Two parallel plates beside a robot's neck carry the pivots of its shoulder linkage and must stay 45 mm apart at their lower rear corner. Measured from the shoulder shaft's axis, two M5 screws cross the gap there, 62 mm behind it and 85 and 97 mm below; the plates offer a common land that ends 70 mm behind the shaft and runs from 79 to 106 mm below it. When the arm stalls, about 1.2 kN passes from one plate to the other across the gap, parallel to the plates. Make four a year.

What matters is the distance between the ends and their squareness, since the screws pull both plates hard against them. A solid block is milled to 45 mm from 6061 bar.

Its section is 16 × 24 mm. That surrounds both screws and stays within the plates' land. The plates hold its ends square, so 1.2 kN bends it with 1.2 kN × 22.5 mm = 27 N m. Across the 16 mm depth that makes about 27 MPa, which plain 6061 carries easily.

The two 5.5 mm holes are drilled right through in a jig. They are clearance holes: the screws only clamp, and friction at the end faces carries the load.

The part in CadQuery (millimetres):

```python
"""Bar block."""

import cadquery as cq

SCREW = {3: (5.5, 2.5, 0.5, 3.4), 4: (7, 3, 0.7, 4.5), 5: (8.5, 4, 0.8, 5.5), 6: (10, 5, 1, 6.6), 8: (13, 6, 1.25, 9)}
PLAY = 0.1
BUSH_WALL = 1
LINK_T = 6
LEVER_T = 8
BALL_W = 12
PRONG_IN = BALL_W / 2 + PLAY
PRONG_OUT = PRONG_IN + LINK_T
LINK_IN = PRONG_OUT + BUSH_WALL + 2 * PLAY  # inner face of the outer pair of links
J1_GAP = LINK_IN + LEVER_T + BUSH_WALL + 2 * PLAY  # half the room between the support plates
BAR_Y, BAR_Z = (54, 70), (-79, -103)
BAR_SCREWS = [(sum(BAR_Y) / 2, z) for z in (-85, -97)]

block = (
    cq.Workplane("YZ", origin=(-J1_GAP, 0, 0))
    .moveTo(sum(BAR_Y) / 2, sum(BAR_Z) / 2)
    .rect(BAR_Y[1] - BAR_Y[0], BAR_Z[0] - BAR_Z[1])
    .pushPoints(BAR_SCREWS)
    .circle(SCREW[5][3] / 2)
    .extrude(2 * J1_GAP)
)

result = block
```
